We need a cover for a mill's spindle head that also carries the parts on its front. 450 a year.

Datum: the spindle axis at the housing's lower face; x right, y rear, z up.
- Head plate: x −81.5 to 35, y 26 to 34, z 22 to 158. Its edges have M3 threads at y 30: left at z 36 and 149, right at 36, 145.5 and 153. A spacer with an M3 thread ends at x −74, y −33.5, z 153.
- Inside, an actuator reaches x 34.5 and z 159; leads reach y −31.
- On the front, at y −35: an 80 mm fan at x −26, z 115, holes on a 71.5 mm square, M4.
- Behind the front: a slide block at x −25.5, z 58, M3 holes 15 x 16 mm apart. An M4 lock knob acts at z 30, and a lead clip's M3 screw sits at x −45, z 66.
- A hose clip near x 21, z 64 and an air valve on the right at y −14, z 46, both M3.
- Leads enter on the right through a 20 x 16 mm grommet at y −17.5, z 91.

Cooling air must get out. Dealers take the cover off.

This is a box open at the back and underneath, which suits one laser-cut blank with three folds: a front with two sides and a roof. It is 1.52 mm 5052 aluminium, which bends without cracking and is light on a moving head.

The sides lie against the plate's edges and are screwed there; one more screw reaches the spacer. A level roof, with its underside at z = 159.5, clears the actuator by 0.5 mm, but a fold drawn at 90° would have to be exact. The actuator's rear edge lies 54 mm behind the front, where a fold 1° too tight lowers the roof by 54 x tan 1° = 0.9 mm, so it could touch. The angle between roof and front is therefore 91°, ± 1°: at its tightest the roof is level and keeps the 0.5 mm. Air passes between a 72 mm fan opening and the open underside.

Sheet this thin holds no useful thread. The fan's four screws and the lock knob therefore get M4 clinch nuts, and hose clip and valve get M3 ones. The slide block has its own threads and needs only clearance holes. The grommet's window has 5 mm corners.

The model, in CadQuery:

```python
"""Head cover. A front with two sides and a roof folded back from it."""

import math
import cadquery as cq

ALU_T = 1.52
CLEARANCE = {2.5: 2.9, 2.9: 3.4, 3: 3.4, 4: 4.5, 5: 5.5, 6: 6.6}
CLINCH = {3: (4.2, 6.3, 1.5), 4: (5.4, 7.9, 2)}   # a clinch nut's hole, and its body's width and height
CARRIAGE_Z = 39
CARRIAGE_T = 8
FLOOR_T = 8
WEB_H = 7
WEB_TOP = CARRIAGE_Z + CARRIAGE_T + WEB_H
BEAM_Y = 147
SADDLE_Y = BEAM_Y - WEB_TOP - FLOOR_T
SPINDLE_Y = -3
HEAD_LEFT, HEAD_RIGHT, HEAD_FRONT, HEAD_LOW, HEAD_TOP, PLATE_T = -81.5, 35, -35, 22, 161, 8
PLATE_BACK = SADDLE_Y - WEB_TOP - SPINDLE_Y
PLATE_FRONT, COVER_INSIDE = PLATE_BACK - PLATE_T, HEAD_FRONT + ALU_T
COVER_STAY = (-74, 153)
FAN_X = -26
FAN_Z = 115
FAN_HOLES = [(x, y) for x in (-35.75, 35.75) for y in (-35.75, 35.75)]   # 80 mm fan standard
SHOE_X = -25.5
SHOE_BLOCK_Z = 58
KNOB_Z = 30
HOSE_PATH = [(4, 28), (10, 46), (24, 68), (33.5, 98), (35, 128), (29, 157), (10, 182)]

PLATE_MID = PLATE_FRONT + PLATE_T / 2
CLINCHED = [*((FAN_X + x, FAN_Z + z) for x, z in FAN_HOLES), (SHOE_X, KNOB_Z)]
SHOE_BLOCK_HOLES = [(x, z) for x in (-7.5, 7.5) for z in (-8, 8)]
LEAD_CLIP_HOLE = (SHOE_X - 19.5, SHOE_BLOCK_Z + 8)
HOSE_LINE = cq.Edge.makeSpline(
    [cq.Vector(x, HEAD_FRONT, z) for x, z in HOSE_PATH],
    tangents=[cq.Vector(0, 0, 1), cq.Vector(-1, 0, 0.8)],
)
CLIP_AT = 0.24
HEAD_CLIP = HOSE_LINE.positionAt(CLIP_AT)
HEAD_SIDE = HEAD_RIGHT + ALU_T
VALVE_HOLE = (-24 + 10, 26 + 20)
LOOM_ENTRY = (-17.5, 91)
LOOM_WINDOW = (20, 16, 5)

left, fold = HEAD_LEFT - ALU_T, 2 * ALU_T
tilt = math.radians(1)
rise = (PLATE_BACK - HEAD_FRONT) * math.tan(tilt)   # the roof is folded to 91°, so that it clears the actuator even if the fold is 1° too tight

# Front and sides
side_h = HEAD_TOP - fold - 0.5 - HEAD_LOW
inside = (
    cq.Workplane("XY", origin=(HEAD_LEFT, COVER_INSIDE, HEAD_LOW))
    .box(HEAD_RIGHT - HEAD_LEFT, PLATE_BACK - COVER_INSIDE + 10, side_h, centered=False)
    .edges("|Z and <Y").fillet(ALU_T)
)
part = (
    cq.Workplane("XY", origin=(left, HEAD_FRONT, HEAD_LOW))
    .box(HEAD_SIDE - left, PLATE_BACK - HEAD_FRONT, side_h, centered=False)
    .edges("|Z and <Y").fillet(2 * ALU_T)
    .cut(inside)
)

# Roof, with a flange that lies in the front
roof_left, roof_right = left + fold + 0.5, HEAD_SIDE - fold - 0.5
roof_mid = (roof_left + roof_right) / 2
corner_z = HEAD_TOP + ALU_T * math.tan(tilt) - ALU_T / math.cos(tilt)
roof = (
    cq.Workplane("YZ", origin=(roof_left, 0, 0))
    .polyline([
        (PLATE_BACK, HEAD_TOP + rise),
        (HEAD_FRONT, HEAD_TOP),
        (HEAD_FRONT, HEAD_TOP - 10),
        (COVER_INSIDE, HEAD_TOP - 10),
        (COVER_INSIDE, corner_z),
        (PLATE_BACK + ALU_T * math.sin(tilt), HEAD_TOP + rise - ALU_T * math.cos(tilt)),
    ])
    .close()
    .extrude(roof_right - roof_left)
    .edges(cq.selectors.NearestToPointSelector((roof_mid, HEAD_FRONT, HEAD_TOP))).fillet(2 * ALU_T)
    .edges(cq.selectors.NearestToPointSelector((roof_mid, COVER_INSIDE, corner_z))).fillet(ALU_T)
)
part = part.union(roof)


def holes(plane, points, d, depth):
    return plane.pushPoints(points).circle(d / 2).extrude(depth)


# Holes in the front
front = cq.Workplane("XZ", origin=(0, HEAD_FRONT, 0))
front_screws = [*((SHOE_X + x, SHOE_BLOCK_Z + z) for x, z in SHOE_BLOCK_HOLES), LEAD_CLIP_HOLE, COVER_STAY]
part = (
    part
    .cut(holes(front, [(FAN_X, FAN_Z)], 72, -ALU_T))
    .cut(holes(front, CLINCHED, CLINCH[4][0], -ALU_T))
    .cut(holes(front, front_screws, CLEARANCE[3], -ALU_T))
    .cut(holes(front, [(HEAD_CLIP.x, HEAD_CLIP.z)], CLINCH[3][0], -ALU_T))
)

# Holes in the sides
left_side = cq.Workplane("YZ", origin=(left, 0, 0))
right_side = cq.Workplane("YZ", origin=(HEAD_RIGHT, 0, 0))
window_w, window_h, window_r = LOOM_WINDOW
window = (
    right_side.center(*LOOM_ENTRY)
    .rect(window_w, window_h)
    .extrude(ALU_T)
    .edges("|X").fillet(window_r)
)
left_screws = [(PLATE_MID, HEAD_LOW + 14), (PLATE_MID, HEAD_TOP - 12)]
right_screws = [(PLATE_MID, HEAD_LOW + 14), *((PLATE_MID, HEAD_TOP - drop) for drop in (8, 15.5))]
part = (
    part
    .cut(window)
    .cut(holes(left_side, left_screws, CLEARANCE[3], ALU_T))
    .cut(holes(right_side, right_screws, CLEARANCE[3], ALU_T))
    .cut(holes(right_side, [VALVE_HOLE], CLINCH[3][0], ALU_T))
)

result = part
```
